We need a guard to close the underside of a circuit breaker's welded frame, so that no hand reaches the parts that move as little as 8 mm above it. The frame's base is 588 wide and 401 deep. Measure from the centre of the width and from the rear edge. Two steel foot bars, 12 thick, run front to back at 260 either side. They are tapped M5 at 85 and 305 from the rear edge, and can be recessed 18 across and 3 deep round those threads. The breaker's M12 mounting bolts pass into the same bars at 20 and 380. The whole base then sits on flat panel rails, so nothing may stand out below. The guard carries no load but the clamping of the mounting bolts. Indoor use, 1,500 a year.

The guard only has to keep hands out and lie flat, so 1 mm DC01 sheet is enough. At 588 x 401 it covers the whole base and weighs about 1.9 kg. The blank is sheared, then punched and dimpled with small standard tools, so it needs no die of its own size. It is zinc-plated with an olive passivation.

The fixing screws are the difficulty, as a head under a flat sheet would rock the breaker on its rails. Each of the four M5 holes therefore sits in a dimple pressed 3 mm upward, 17 mm wide at the mouth and 11 mm at its floor. A button head 2.75 mm high ends 0.25 mm inside the underside. The raised side of the dimple goes into the 18 mm recess in the foot bar.

Four plain 13.5 mm holes let the M12 mounting bolts through, and those bolts clamp the sheet between rail and bar.

The part in FreeCAD (millimetres):

```python
"""Floor plate. Its screws lie sunk in dimples, so that it sits flat on the panel's rails.

x = 0 is the centre of the width, y = 0 lies 85 in front of the rear edge, and z = 0 is the underside.
"""

import FreeCAD as App
import Part
from FreeCAD import Vector

M3 = 3
M4 = 4
M5 = 5
M6 = 6
M8 = 8
M10 = 10
M12 = 12
CLEARANCE = {M3: 3.4, M4: 4.5, M5: 5.5, M6: 6.6, M8: 9, M10: 11, M12: 13.5}  # ISO 273, medium
HALF_WIDTH = 294
APRON = -85
FRONT = 316
FLOOR_T = 1
MOUNT_X, MOUNT_YS = 260, (-65, 295)
FLOOR_SCREW_YS = (0, 220)
DIMPLE_D = 11
DIMPLE_H = 3
FLOOR_SCREWS = [(x, y) for x in (-MOUNT_X, MOUNT_X) for y in FLOOR_SCREW_YS]


def dimples(z):
    return [
        Part.makeCone(DIMPLE_D / 2 + DIMPLE_H, DIMPLE_D / 2, DIMPLE_H, Vector(x, y, z))
        for x, y in FLOOR_SCREWS
    ]


def drills(d, depth, places):
    return [Part.makeCylinder(d / 2, depth, Vector(*place)) for place in places]


part = Part.makeBox(2 * HALF_WIDTH, FRONT - APRON, FLOOR_T, Vector(-HALF_WIDTH, APRON, 0))
part = part.multiFuse(dimples(FLOOR_T)).removeSplitter()
part = part.cut(dimples(0))
part = part.cut(drills(CLEARANCE[M5], FLOOR_T, [(x, y, DIMPLE_H) for x, y in FLOOR_SCREWS]))
part = part.cut(drills(CLEARANCE[M12], FLOOR_T, [(x, y, 0) for x in (-MOUNT_X, MOUNT_X) for y in MOUNT_YS]))

result = part.removeSplitter()
Part.show(result)
```
